Two arms of a hand nipper cross in a lap joint, and this piece is their only pivot. With the lap plane as datum, one flat plate lies on each side of it, each 4.5 mm thick and 13.2 mm wide at the pivot. The holes can be made to suit. One plate must turn freely through 25° with about 0.01 mm of play along the axis; the other must stay fixed to the pivot. Nothing may stand proud of the outer faces, which rest against hand and toe.

A hard squeeze puts up to 1,540 N across the pivot at the lap plane. Both plates are already hardened when they are joined. The joint is oiled, washed and steam sterilised at 134 °C, and it is never taken apart. The yearly need is 20,000.

One plate has to run and the other has to be held, so the pivot gets a shoulder between two diameters. The running plate turns on a 6.985 mm journal in a 7 mm bore, under a 9.8 mm head sunk 1.5 mm deep. The journal is 3.005 mm long against 2.995 mm of plate, which sets the 0.01 mm play. The setting force stops on the shoulder and never clamps the running plate.

A 5 mm tail passes through the other plate and is spread into a 90° countersink, 6 mm wide, then finished flush. It is the weakest section: 1,540 N / 19.6 mm² = 78 MPa in shear.

I choose 420 stainless, cold headed from wire. Head and journal are hardened and ground for wear. The tail stays soft so that it can be spread without cracking. A 7 mm bore leaves 3.1 mm of plate on each side.

The model, in CadQuery:

```python
"""Pivot rivet."""

import cadquery as cq

THICK = 9
BORE_D, TAIL_D = 7, 5
PIVOT_PLAY, LAP_PLAY = 0.015, 0.01
HEAD_D, HEAD_H, SINK_D = 10, 1.5, 6


def rivet_profile():
    """Corners (r, z) from the head to the foot of the tail."""
    head, journal, under_head = HEAD_D / 2 - 0.1, (BORE_D - PIVOT_PLAY) / 2, HEAD_H - THICK / 2
    return [(0, -THICK / 2), (head, -THICK / 2), (head, under_head), (journal, under_head), (journal, LAP_PLAY / 2),
            (TAIL_D / 2, LAP_PLAY / 2)]


spread = [(TAIL_D / 2, (THICK - SINK_D + TAIL_D) / 2), (SINK_D / 2, THICK / 2), (0, THICK / 2)]

result = (
    cq.Workplane("XZ")
    .polyline(rivet_profile() + spread)
    .close()
    .revolve(360, (0, 0, 0), (0, 1, 0))
)
```
